Design the cover for the sensor end of a blade motor. Heights count from the end face of the casting it closes; angles from the direction in which the leads leave.

- The casting is 57.3 mm across there, with a centring rim 53.8 mm outside and 1.5 mm high.
- Threaded M3 posts end at height 0 on a 40 mm circle, at 60, 180 and 300 degrees.
- A connector inside reaches height 2.9.
- At 0 degrees a rubber grommet lies in a gap through the casting's wall and rim, between radii 24.3 and 28.5. It is a wedge, 17 mm wide inside and 14.8 mm outside. It stands 1 mm proud and must be pressed flush.
- Six 1.3 mm leads at 2 mm pitch come out through it and turn rearward, centred at radius 32.85. A pull on them must not reach the connector.
- Dripping water must not collect on top. Case at 100 °C.
- Height up to 20 mm. 20,000 a year; the mould has no side cores.

Heat, screw bosses and a shaped rim suit a moulding in PA6-GF30. It is 9 mm high with a 1.6 mm roof, which leaves 4.5 mm over the connector.

The wall laps over the centring rim with about 0.2 mm of play. Three bosses reach down to the posts, so the screws clamp plastic against metal and don't bend the roof.

At the lead exit a 13 mm wide pad ends level with the cap's edge and presses the grommet down by its 1 mm over the full width of the leads. The grommet's inner corners reach up to 2 mm beyond the pad on each side. They aren't pressed flush, but stand in the cap's hollow, where no lead passes. That misses the brief: the pad must widen to the grommet's wedge, 0.3 mm short of the gap's sides so that it clears the rim, which makes it 16.4 mm wide at its inner end. The recess behind it must widen with it. The pad continues outside as a 12 mm wide saddle under the six leads. A 2.8 mm wide seat runs round the cap beside it, behind a 0.75 mm bead, so one cable tie clamps the leads to the saddle and can't slip off rearward. The mould parts at this bead, so the seat needs no side core.

A recess behind the pad keeps the wall even. It is open outward, so water runs off.

The part in CadQuery (millimetres):

```python
"""Rear cap. Its x is the way the leads leave. It laps over the casting's rim, and its top has no hollow for water to stand in."""

import math
import cadquery as cq

M3_CLEAR = 3.4
EDGE = 0.3  # broken edges and lead-ins
DRAFT_OUT = 1
DRAFT_POCKET = 3
POST_FILLET = 0.8
BODY_D = 58
SHIELD_L = 20
CAP_SCREWS = 3
CAP_CIRCLE = 40
CAP_TURN = 60
SHIELD_END_R = BODY_D / 2 - SHIELD_L * math.tan(math.radians(DRAFT_OUT))
COVER_L, COVER_WALL, COVER_EDGE = 9, 1.6, 3
COVER_BOSS_D = 6.4
STRAP_SEAT_R, STRAP_SEAT_W, BEAD_H, BEAD_W = SHIELD_END_R - 0.25, 2.8, 0.75, 1  # the lead tie's groove
SIGNAL_D = 1.3
SIGNAL_BEND = 4.2
GROMMET_W = 14
GROMMET_IN = 24.3
PAD_W, SADDLE_AT = GROMMET_W - 1, SHIELD_END_R + SIGNAL_BEND - SIGNAL_D / 2  # the pad runs on outside as a saddle under the sensor leads


def slope(length, degrees):
    return length * math.tan(math.radians(degrees))


def outline(*corners):
    """A sketch through corners (u, v), or (u, v, radius) where they are rounded."""
    points = [corner[:2] for corner in corners]
    drawn = cq.Sketch().polygon(points + points[:1])
    for u, v, radius in (corner for corner in corners if len(corner) == 3):
        drawn = drawn.reset().vertices(cq.NearestToPointSelector((u, v, 0))).fillet(radius)
    return drawn.reset()


def turned(*corners):
    """A round piece, from half of its section through corners (r, z)."""
    return cq.Workplane("XZ").placeSketch(outline(*corners)).revolve(360, (0, 0), (0, 1))


def flared_block(near, half):
    """A block from x = near out past the rim, half to each side, that widens upwards by the draft."""
    def level(grow):
        left, right, side = near - grow, BODY_D + grow, half + grow
        return outline((left, -side, 1 + grow), (right, -side), (right, side), (left, side, 1 + grow))

    top = level(slope(COVER_L, DRAFT_OUT)).moved(cq.Location((0, 0, COVER_L)))
    return cq.Workplane("XY").placeSketch(level(0), top).loft()


def drafted_post(d, top, foot, draft):
    """A boss that is d across at z = top, and widens to a fillet on the floor at z = foot."""
    r, under = d / 2 + slope(abs(foot - top), draft), foot + math.copysign(0.5, foot - top)
    return turned((0, top), (d / 2, top), (r, foot, POST_FILLET), (r + POST_FILLET, foot), (r + POST_FILLET, under), (0, under))


r, inner, floor = SHIELD_END_R, SHIELD_END_R - COVER_WALL + 0.05, COVER_L - COVER_WALL
seat, bead, pad, hole = STRAP_SEAT_W, STRAP_SEAT_R + BEAD_H, PAD_W / 2, M3_CLEAR / 2

room = turned((0, 0), (inner + EDGE, 0), (inner, EDGE), (inner - slope(floor, DRAFT_OUT), floor, COVER_EDGE - COVER_WALL), (0, floor))
# the pad that presses on the grommet
room = room.cut(flared_block(GROMMET_IN, pad))

cap = turned(
    (0, 0), (STRAP_SEAT_R - slope(seat, DRAFT_OUT), 0), (STRAP_SEAT_R, seat), (bead, seat), (bead - slope(BEAD_W, DRAFT_POCKET), seat + BEAD_W),
    (r - slope(seat + 2 * BEAD_W, DRAFT_OUT), seat + 2 * BEAD_W), (r - slope(COVER_L, DRAFT_OUT), COVER_L, COVER_EDGE), (0, COVER_L),
).cut(room)

# saddle, rounded to the leads' bend, and the recess that keeps the wall behind it even
saddle = (
    cq.Workplane("XZ")
    .placeSketch(outline((GROMMET_IN + 1, 0), (SADDLE_AT - 0.1, 0, 2), (SADDLE_AT, seat), (GROMMET_IN + 1, seat)))
    .extrude(pad - 0.5, both=True)
)
near, half = GROMMET_IN + COVER_WALL, pad - COVER_WALL
cap = cap.union(saddle).cut(flared_block(near, half).translate((0, 0, seat)))

post = drafted_post(COVER_BOSS_D, 0, floor, DRAFT_OUT).val()
bore = cq.Solid.makeCone(hole, hole + slope(COVER_L, DRAFT_OUT), COVER_L)
screws = cq.Workplane("XY").polarArray(CAP_CIRCLE / 2, CAP_TURN, 360, CAP_SCREWS)
cap = cap.union(screws.eachpoint(lambda loc: post.moved(loc)))
cap = cap.cut(screws.eachpoint(lambda loc: bore.moved(loc)))

result = cap
```
